A wing arm swings about a film hinge, and a second film pushes it from the side. The distance between the two films is the crank that gears a muscle to the wing: it must be 0.4 mm. Your piece holds that distance.

Each film sits in the middle of a laminate 0.23 mm thick, and both laminates are 1.25 mm high. With x measured outboard from the arm's hinge, the pushing laminate's last link covers x = 0.25 to 0.55; inboard of that its film has to bend freely. The arm's laminate covers the same stretch and more. Everything is hot-pressed together with a thin adhesive.

The push is up to 0.36 N along x, reversing at 400 Hz. Any give here is lost wing stroke. One per wing, two wings, 80 pieces a year.

The thickness follows from the crank: 0.4 − 0.23 leaves 0.17 mm between the laminates. A 0.16 mm sheet fills it with 0.005 mm for adhesive on each face.

I use carbon laminate because a softer block would give under the reversing push. It is cut by laser in a ply of its own, so pins place it between the laminates before pressing.

The outline uses all the room there is, x = 0.25 to 0.55 and the full 1.25 mm of height, because the joint is short for its lever. The push acts 0.285 mm from the bond on the arm's side, a moment of 0.10 N·mm. Over a bond of 0.3 × 1.25 mm that pulls at about 5.5 MPa at the edge, with 1 MPa of shear. Any shorter and the peel stress would rise with the inverse square of the length; any longer inboard and the extra would lie about 0.1 mm clear of the bare film, where no link presses it onto the arm.

The part in build123d (millimetres):

```python
"""Crank spacer. Sets the two films one crank length apart."""

from build123d import *

FRAME_SHEET = 0.16
LINK_HEIGHT = 1.25
CRANK_FLEXURE = 0.2
CRANK_LEAD = 0.15  # the crank's flexure lies this far outboard of the stroke axis
CRANK_LINK = 0.3
CRANK_END = CRANK_LEAD + CRANK_FLEXURE / 2 + CRANK_LINK
start = CRANK_END - CRANK_LINK
length = CRANK_LINK
sheet = FRAME_SHEET

with BuildPart() as face:
    with BuildSketch():
        with Locations((start, 0)):
            Rectangle(length, LINK_HEIGHT, align=(Align.MIN, Align.CENTER))
    extrude(amount=sheet / 2, both=True)

result = face.part
```
